A shear in a press tool needs a frame that spans the strip and carries the guides of its ram. Datum: the ram's middle and the base's top face; x runs downstream.

- Base: x = -80 to 120, 790 mm wide.
- Strip passes beneath, 605 mm wide, its top up to 6.5 mm above the base.
- The ram, 80 x 790 mm, must stop with its underside 30 mm up, after 18 mm of travel.
- Below the ram hang a blade (x = -10 to 30, 616 mm long) and a pad (x = -33 to -13, 600 mm long). A fixed blade, 616 x 40 mm, is lifted out the same way.
- Two 35 mm springs stand at x = 0, y = ±344.
- Two bought wear plates, 75 high x 240 x 10 mm, guide the upstream flank: sliding face x = -40, centres y = ±200, lower edge 30 mm up. Each has two holes for M8 screws, at mid-height and 90 mm either side of its centre.
- A separate rail on the downstream side brings up to 5 kN of side thrust. Four M16 screws (x = 85, y = ±118 and ±350) and two 12 mm dowels (x = 75, y = ±268) hold it to the frame.
- Four a year.

Deck and upstream guide wall must stay square to each other, so I make them in one piece. C45 plate is stress relieved and portal milled, and the wear plate seat is ground.

The deck is 30 mm thick and is itself the ram's lower stop. A tunnel 612 x 12 mm leaves 3.5 mm at each strip edge and 5.5 mm above, under an 18 mm roof. A window 70 x 628 mm lets the blade and pad through, and the fixed blade comes out by it too. Two 38 mm holes pass the springs.

The wall rises 75 mm above the deck, the height of the wear plates. They sit in a recess 9.5 mm deep and stand 0.5 mm proud, so the ram's flank slides only on bronze. The recess runs 10 mm past the plates, which keeps its corner radii clear of them. Behind it 30 mm of wall remains.

Four M12 screws clamp the bridge at its ends, outside the tunnel, and two 12 mm dowels fix its position once the blade gap is set.

The part in build123d (millimetres):

```python
"""Bridge."""

from collections import namedtuple
from build123d import *

def both(*places):
    """Each place and its twin on the other side of the strip's centre line."""
    return [(x, side * y) for x, y in places for side in (1, -1)]


Metric = namedtuple("Metric", "pitch clear cbore head key")
M = {4: Metric(0.7, 4.5, 8, 7, 3), 6: Metric(1, 6.6, 11, 10, 5), 8: Metric(1.25, 9, 15, 13, 6),
     10: Metric(1.5, 11, 18, 16, 8), 12: Metric(1.75, 13.5, 20, 18, 10), 16: Metric(2, 17.5, 26, 24, 14),
     20: Metric(2.5, 22, 33, 30, 17), 24: Metric(3, 26, 40, 36, 19), 36: Metric(4, 39, 58, 54, 27)}
SHOE_T = 90
MILL_R = 10
BACKING_ENDS = (-1105, -376, 208, 895)
SPLIT_X = 661
DIE_ENDS = sorted([*BACKING_ENDS, SPLIT_X])
DOWEL_D = 12
DOWEL_DEPTH = 25
DOWEL_VENT_D = 8
CUT_ENDS = (DIE_ENDS[-1], 1095)
CUT_W = 790
CUT_X = 965
BLADE_L = 616
BLADE_W = 40
TUNNEL_H, TUNNEL_W, BRIDGE_T, RAM_STROKE, SIDE_ROOM = 12, 612, 30, 18, 0.5
RAM_X = 975
RAM_W = 80
RAM_T = 57
TOOTH_W = 26
END_TOOTH_W = 35
TOOTH_PITCH = 63
TEETH = 11
RAM_L = CUT_W
TOOTH_SIDES = [END_TOOTH_W - RAM_L / 2, *[(k - TEETH // 2) * TOOTH_PITCH + side * TOOTH_W / 2 for k in range(TEETH) for side in (-1, 1)],
               RAM_L / 2 - END_TOOTH_W]
RAIL_H = RAM_STROKE + RAM_T
WEAR_T, WEAR_L, WEAR_Y = 10, 240, (200, -200)  # the ram runs between four bronze plates, let into wall and rail
WEAR_HOLES = (90, -90)
WEAR_THREAD = 14
WEAR_SEAT, WEAR_END = RAM_W / 2 + WEAR_T, WEAR_Y[0] + WEAR_L / 2 + MILL_R
WEAR_BAY, WEAR_SCREW_Y = (RAM_X - WEAR_SEAT, RAM_X + WEAR_SEAT, -WEAR_END, WEAR_END), [y + v for y in WEAR_Y for v in WEAR_HOLES]
BLADE_SLOT = (RAM_X - RAM_W / 2 + SIDE_ROOM, CUT_X + BLADE_W + SIDE_ROOM, -BLADE_L / 2 - 6, BLADE_L / 2 + 6)
BRIDGE_CBORE = 13
RAIL_SCREWS, RAIL_DOWELS, RAIL_DOWEL_DEPTH = both((1060, 350), (1060, 118)), both((1050, 268)), 14
BRIDGE_DOWELS = both((1010, 376))
BRIDGE_SCREWS = both((952, 378), (1076, 378))
BOLTS = both((RAM_X, sum(TOOTH_SIDES[-2:]) / 2))
WELL_D = 38
Holes = namedtuple("Holes", "places d depth cbore tap fit below", defaults=(None, None, False, False, False))


def screw_holes(places, size, sunk, below=False):
    return Holes(places, M[size].clear, cbore=(M[size].cbore, sunk), below=below)


def dowel_seats(places, depth=DOWEL_DEPTH):
    """A step keeps the dowel from walking down; it is drawn from above by its thread."""
    return [Holes(places, DOWEL_VENT_D), Holes(places, DOWEL_D, depth, fit=True)]


def about(x0, table, where=lambda x, y: True):
    """The holes of a table that lie in one piece, measured from x0."""
    rows = [row._replace(places=[(x - x0, y) for x, y in row.places if where(x, y)]) for row in table]
    return [row for row in rows if row.places]


BRIDGE_HOLES = about(RAM_X, [
    screw_holes(BRIDGE_SCREWS, 12, BRIDGE_CBORE), Holes(BRIDGE_DOWELS, DOWEL_D, fit=True), *dowel_seats(RAIL_DOWELS, RAIL_DOWEL_DEPTH),
    Holes(RAIL_SCREWS, 16, 24, tap=True), Holes(BOLTS, WELL_D)])
UP = (Align.CENTER, Align.CENTER, Align.MIN)
FLIPPED = (180, 0, 0)


def tapped(size, depth, pitch=None):
    """Threads at the current places; a blind one is drilled three pitches deeper."""
    pitch = pitch or M[size].pitch
    Hole(size / 2, depth)
    if depth:
        Hole((size - pitch) / 2, depth + 3 * pitch)


def drill(table, top):
    """Cuts a hole table into a plate that lies between z = 0 and top."""
    for row in table:
        with Locations(*[Location((x, y, 0), FLIPPED) if row.below else (x, y, top) for x, y in row.places]):
            if row.cbore:
                CounterBoreHole(row.d / 2, row.cbore[0] / 2, row.cbore[1], row.depth or top)
            if row.tap:
                tapped(row.d, row.depth)
            elif not row.cbore:
                Hole(row.d / 2, row.depth or top)


def pocket(bay, floor=0, x0=0, radius=MILL_R):
    """Mills the rectangle (x from, x to, y from, y to) down to a floor."""
    left, right, near, far = bay
    with BuildSketch(Plane.XY.offset(floor)) as outline:
        with Locations(((left + right) / 2 - x0, (near + far) / 2)):
            RectangleRounded(right - left, far - near, radius)
    extrude(outline.sketch, 2 * SHOE_T, mode=Mode.SUBTRACT)


left, right = (x - RAM_X for x in CUT_ENDS)
with BuildPart() as piece:
    with Locations((left, 0)):
        Box(right - left, CUT_W, BRIDGE_T, align=(Align.MIN, Align.CENTER, Align.MIN))
        Box(-RAM_W / 2 - SIDE_ROOM - left, CUT_W, BRIDGE_T + RAIL_H, align=(Align.MIN, Align.CENTER, Align.MIN))
    Box(4 * right, TUNNEL_W, TUNNEL_H, align=UP, mode=Mode.SUBTRACT)
    pocket(BLADE_SLOT, x0=RAM_X, radius=5)
    pocket(WEAR_BAY, BRIDGE_T, RAM_X)
    with Locations(*[Location((-WEAR_SEAT, y, BRIDGE_T + RAIL_H / 2), (0, 90, 0)) for y in WEAR_SCREW_Y]):
        tapped(8, WEAR_THREAD)
    drill(BRIDGE_HOLES, BRIDGE_T)

result = piece.part
```
